- Turns a servo motor's torque into push and pull on a coupler, in a force-feedback arm where any slip or play is felt by the hand.
- Datum: the motor's axis and the face of the motor bracket.
- Motor shaft: 6 mm, with a flat 2.5 mm from the axis.
- Coupler pin: ground 3 mm shaft, 17 mm from the axis, held fast in this part. The spacer of its bearing ends 6.5 mm from the bracket's face.
- Room: 22 mm radius round the axis, but only 12 mm toward the rear.
- Torque: 0.187 N m steady, 0.9 N m peak, reversing. The coupler's lever arm can fall to 8 mm, so the pin sees up to 113 N.
- Swing: about 60 degrees either way, all on the front side.
- It must come off the shaft for service.
- Indoors, dry; 150 a year.

The shaft joint is the hard part: 0.9 N m on a 6 mm shaft means 300 N at its surface, reversing all day. A set screw would work loose. I slit the hub and pinch it with an M3 screw. The screw runs along the shaft's flat with 0.05 mm to spare, so it also blocks the shaft from turning if the grip ever slips.

The crank is milled from 7075, 6 mm thick, which leaves 0.5 mm to the bracket. The hub has 8 mm radius, and a notch in it gives the screw's head a flat seat. The slit is 1.5 mm wide.

The arm tapers to an eye of 4 mm radius, so the tip sweeps 21 mm and clears the room by 1 mm. The pin's hole is reamed to 2.98 mm for a press fit; the shaft's bore is reamed to 6 mm so that it slides on before clamping.

CAD program (CadQuery, mm):

```python
"""Reach crank. The origin lies on the motor's axis, midway through the thickness; x points to the coupler pin and z to the motor bracket, whose face is at z = 3.5."""

import math
import cadquery as cq

LEVER_T = 6
CRANK_HUB, CLAMP_SEAT, CLAMP_SLIT, SHAFT_FLAT = 8, 4.6, 1.5, 2.5  # each crank's hub is slit; its pinch screw lies along the motor shaft's flat
REACH_CRANK_R = 17


def lever(length, r0, r1):
    """Two eyes and their tangents, along x."""
    a = math.acos((r0 - r1) / length)
    c, s = math.cos(a), math.sin(a)
    return (
        cq.Workplane("XY")
        .moveTo(r0 * c, r0 * s)
        .threePointArc((-r0, 0), (r0 * c, -r0 * s))
        .lineTo(length + r1 * c, -r1 * s)
        .threePointArc((length + r1, 0), (length + r1 * c, r1 * s))
        .close()
    )


CLEARANCE = {2: 2.4, 3: 3.4, 4: 4.5, 5: 5.5, 6: 6.6, 8: 9}
LEAD_IN = 0.3
PRESS = 0.02

SHAFT_D, PIN_D, SCREW_D = 6, 3, 3
SCREW_X = -SHAFT_FLAT - 1.55
SEAT_R = 1.6

r = REACH_CRANK_R
hub = CRANK_HUB

crank = lever(r, hub, 4).extrude(LEVER_T / 2, both=True)

# seat of the pinch screw's head
seat = (
    cq.Workplane("XY")
    .moveTo(-hub, -CLAMP_SEAT)
    .lineTo(-hub, -hub - 1)
    .lineTo(0.5, -hub - 1)
    .lineTo(0.5, -CLAMP_SEAT - SEAT_R)
    .tangentArcPoint((0.5 - SEAT_R, -CLAMP_SEAT), relative=False)
    .close()
    .extrude(LEVER_T / 2, both=True)
)

# slit from the hub's rim towards the shaft
slit = (
    cq.Workplane("XY")
    .center(-hub - 1 + (hub - 1) / 2, 0)
    .slot2D(hub - 1 + CLAMP_SLIT, CLAMP_SLIT)
    .extrude(LEVER_T / 2, both=True)
)
crank = crank.cut(seat).cut(slit)

# reamed holes for the shaft and the coupler pin, with a lead-in on the motor's side
top = cq.Workplane("XY", origin=(0, 0, LEVER_T / 2))
pin_d = round(PIN_D - PRESS, 2)
crank = (
    crank.copyWorkplane(top)
    .pushPoints([(0, 0)])
    .cskHole(SHAFT_D, SHAFT_D + 2 * LEAD_IN, 90)
    .copyWorkplane(top)
    .pushPoints([(r, 0)])
    .cskHole(pin_d, pin_d + 2 * LEAD_IN, 90)
)

# pinch screw: clear below the slit, tapped above it
across = cq.Workplane("XZ", origin=(SCREW_X, 0, 0))
clear = across.circle(CLEARANCE[SCREW_D] / 2).extrude(hub)
tapped = cq.Workplane("XZ", origin=(SCREW_X, 0, 0)).circle(SCREW_D / 2).extrude(-hub)

result = crank.cut(clear).cut(tapped)
```
